Nine coils are needle-wound on the teeth of a small stator, over slot liners, and at each end something must keep the wire 3 mm away from the iron and the end turns in place. Measured from the iron's end face and the axis, the teeth are 5.2 mm wide, the slots run from radius 16.2 to 21.6 mm with 2 mm mouths into a 30 mm bore, the end turns stand from 3 to 6.6 mm, and the links between coils need another 1.9 mm. The liners are 0.25 mm PET and stand 3 mm out of the iron at each end. A rotor of 29.2 mm turns inside, the shields' bores narrow to 46.5 mm outside, the winding works on a 600 V link and reaches about 133 °C, and 40,000 pieces a year are needed.

At 133 °C beside live wire I choose PPS with 40% glass, which stays stiff there and fills thin walls. It is injection-moulded, parted on the flat face that lies on the iron. Straight walls in the slot openings and the base's bore could stick in the mould over their 3 mm. They have 0.5 degrees of draft, widening away from the iron, which takes 0.03 mm off each wall at the top of the base.

The base is 3 mm thick, which is the creepage asked for, and its openings repeat the slots, so each tooth gets its own cap. Pockets 1.8 mm deep on the iron's side leave 1.2 mm walls; solid caps would sink.

A rim outside and nine lips inside rise 5.5 mm above the base. That is 1.9 mm more than the end turns, which gives the links their room. The rim is 46.2 mm across and clears the shields. The bore's radius is 15.2 mm at the iron, 0.6 mm outside the rotor. The lips start at 15.23 mm, where the bore's draft ends; with their feet at 15.2 mm they would overhang it by 0.03 mm and catch in the mould. Each lip spans 30 of the 40 degrees between teeth, and the gaps let the needle through at the slot mouths.

CAD program (CadQuery, mm):

```python
"""Coil former. Caps the teeth's ends; its rim and lips keep the end turns off shield and rotor."""

from math import cos, radians, sin, tan
import cadquery as cq

SLOTS, FIRST_TOOTH = 9, 110
SLOT_PITCH = 360 / SLOTS
BORE_D, TOOTH_WIDTH = 30, 5.2
SLOT_FRONT, SLOT_BACK, SLOT_MOUTH, SLOT_FRONT_R, SLOT_R = 16.2, 21.6, 2, 0.5, 1.2
FORMER_T, FORMER_WALL, FORMER_RIM, FORMER_HEIGHT = 3, 1.2, 1, 5.5  # the caps and the liners' ends give 3 of creepage to the iron
FORMER_BORE_R, FORMER_R, FORMER_LIP_ANGLE = 15.2, 23.1, 30
FORMER_DRAFT = 0.5  # of the slot openings and the base's bore, which widen away from the iron


def slope(degrees):
    return tan(radians(degrees))


def polar(r, degrees):
    return r * cos(radians(degrees)), r * sin(radians(degrees))


def mirrored(side):
    """An outline's corners from those on one side of the X axis."""
    return side + [(x, -y, *radius) for x, y, *radius in reversed(side)]


def section(corners):
    """Half a section (r, z) for a revolve about Z."""
    return cq.Workplane("XZ").polyline(corners).close()


def turned(body, degrees):
    return body.rotate((0, 0, 0), (0, 0, 1), degrees)


TOOTH_ANGLES = [FIRST_TOOTH + SLOT_PITCH * k for k in range(SLOTS)]
SLOT_ANGLES = [a + SLOT_PITCH / 2 for a in TOOTH_ANGLES]


def slot_half(s):
    """Half the slot's width at s from the axis, between parallel-sided teeth."""
    return s * slope(SLOT_PITCH / 2) - TOOTH_WIDTH / 2 / cos(radians(SLOT_PITCH / 2))


def slot_corners():
    side = [(BORE_D / 2 - 1, -SLOT_MOUTH / 2), (SLOT_FRONT, -SLOT_MOUTH / 2, 0.25), (SLOT_FRONT, -slot_half(SLOT_FRONT), SLOT_FRONT_R),
            (SLOT_BACK, -slot_half(SLOT_BACK), SLOT_R)]
    return mirrored(side)


def slot_opening():
    """The opening for a slot on the X axis."""
    corners = slot_corners()
    points = [(x, y) for x, y, *_ in corners]
    profile = cq.Sketch().polygon(points + points[:1])
    for x, y, *radius in corners:
        if radius:
            profile = profile.reset().vertices(cq.selectors.NearestToPointSelector((x, y, 0))).fillet(radius[0])
    return cq.Workplane("XY").placeSketch(profile.reset()).extrude(FORMER_T, taper=-FORMER_DRAFT)


def former_pocket():
    """It keeps the walls of a tooth's cap even."""
    inner, outer = SLOT_FRONT + FORMER_WALL / 2, FORMER_R - FORMER_WALL
    profile = cq.Sketch().rect(outer - inner, TOOTH_WIDTH - 2 * FORMER_WALL).vertices().fillet(0.6).reset()
    pocket = cq.Workplane("XY").placeSketch(profile).extrude(FORMER_T - FORMER_WALL, taper=2)
    return pocket.translate(((inner + outer) / 2, 0, 0))


top, lean = FORMER_T + FORMER_HEIGHT, 0.08
foot = FORMER_BORE_R + FORMER_T * slope(FORMER_DRAFT)  # the lips start where the bore's draft ends


def former_lip():
    """The lip for a tooth on the X axis, its ends leaning in."""
    lip = section([(foot, FORMER_T), (FORMER_BORE_R + FORMER_RIM, FORMER_T), (FORMER_BORE_R + FORMER_RIM - lean, top),
                   (FORMER_BORE_R + lean, top)]).revolve(FORMER_LIP_ANGLE, (0, 0, 0), (0, 1, 0))
    lip = turned(lip, -FORMER_LIP_ANGLE / 2)
    for side in (-1, 1):
        angle = side * FORMER_LIP_ANGLE / 2
        end = cq.Plane(origin=(*polar(FORMER_BORE_R, angle), FORMER_T),
                       xDir=(*polar(1, angle + side * 90), 0), normal=(*polar(side, angle), 0))
        lip = lip.cut(cq.Workplane(end)
                      .polyline([(0, 0), (0.5, 0), (0.5, FORMER_HEIGHT), (-3 * lean, FORMER_HEIGHT)]).close()
                      .extrude(FORMER_RIM + 0.1, both=True))
    return lip


former = section([(FORMER_BORE_R, 0), (FORMER_R, 0), (FORMER_R - lean, top), (FORMER_R - FORMER_RIM, top), (FORMER_R - FORMER_RIM - lean, FORMER_T),
                  (foot, FORMER_T)]).revolve(360, (0, 0, 0), (0, 1, 0))
lip, opening, pocket = former_lip(), slot_opening(), former_pocket()
for a in TOOTH_ANGLES:
    former = former.union(turned(lip, a))
for a in SLOT_ANGLES:
    former = former.cut(turned(opening, a))
for a in TOOTH_ANGLES:
    former = former.cut(turned(pocket, a))

result = former
```
